An encoder board has to sit square and central behind a robot joint's brake, 9 mm from the brake's rear face, which is the datum. The brake is 80 mm across, has a centring recess 63 mm wide and 1.2 mm deep, and is held by three M3 screws at 0, 120 and 240° on a 70 mm circle, whose heads must bear on this part; the board, also 80 mm across, takes three M3 posts with 5 mm studs at 60, 180 and 300° on the same circle. A 44 mm code ring spins inside at 3,030 rpm, leads pass at 150 and 210° within the 80 mm outline, vibration is slight, and the year's need is 1,500.

A plain ring does it, turned from 6061 tube so that little metal is cut away. Both faces and the pilot come from the lathe, which keeps the board parallel to the brake.

It is 80 mm outside and 9 mm high. A pilot 62.97 mm across and 1 mm long enters the brake's recess without touching its floor. The 60 mm bore leaves that pilot a 1.5 mm wall and clears the spinning ring by 8 mm all round.

The brake's screws pass through it, so three screws hold both. Their heads sink into counterbores 6.5 mm deep, well below the board, with 2.5 mm of metal under them. The posts' threads lie midway between, tapped right through.

Two round notches, 18 mm wide, take the leads. They leave 5.5 mm of the ring's 10 mm width, enough for so light a load.

The part in CadQuery (millimetres):

```python
"""Large board carrier. z = 0 is the joint's turning seam: the brake's rear face lies at z = 113, and the encoder board at z = 122."""

import math
import cadquery as cq

SLIP = 0.03
CLEAR = {2.5: 2.9, 3: 3.4, 4: 4.5, 5: 5.5, 6: 6.6, 8: 9}
SEAT = {2.5: 5, 3: 6, 4: 7.6, 5: 9.5, 6: 11, 8: 15}
SPRING_H = 1.5
CARRIER_H = 9
POSTS, BRAKE_ANGLES = (60, 300, 180), (0, 120, 240)

wall_z = 88
motor_lead, brake_lead = 210, 150
notch_r, notch_d = 44.5, 18
bearing_w = 7
brake_d, brake_h = 80, 15
post_r = 35
track_room = 60

brake_z = wall_z + bearing_w + 2 * SPRING_H
carrier_z = brake_z + brake_h
encoder_z = carrier_z + CARRIER_H


def circle(r, angles):
    """Places on a bolt circle."""
    return [(r * math.cos(math.radians(a)), r * math.sin(math.radians(a))) for a in angles]


# The pilot centres it on the brake.
nose = (
    cq.Workplane("XY", origin=(0, 0, carrier_z - 1))
    .circle((track_room + 3 - SLIP) / 2)
    .circle(track_room / 2)
    .extrude(1)
)

carrier = (
    cq.Workplane("XY", origin=(0, 0, carrier_z))
    .circle(brake_d / 2)
    .circle(track_room / 2)
    .extrude(CARRIER_H)
    .union(nose)
    .edges(cq.selectors.RadiusNthSelector(-1))
    .chamfer(0.3)
    .faces("<Z")
    .edges()
    .chamfer(0.3)
    .faces(">Z")
    .edges(cq.selectors.RadiusNthSelector(0))
    .chamfer(0.3)
)

carrier = (
    carrier.faces(">Z")
    .workplane(origin=(0, 0, encoder_z))
    .pushPoints(circle(post_r, BRAKE_ANGLES))
    .cboreHole(CLEAR[3], SEAT[3], CARRIER_H - 2.5)
    .faces(">Z")
    .workplane(origin=(0, 0, encoder_z))
    .pushPoints(circle(post_r, POSTS))
    .hole(3)
)

# The leads run back in these, inside the brake's outline.
carrier = (
    carrier.faces(">Z")
    .workplane(origin=(0, 0, encoder_z))
    .pushPoints(circle(notch_r, (motor_lead, brake_lead)))
    .circle(notch_d / 2)
    .cutThruAll()
)

result = carrier
```
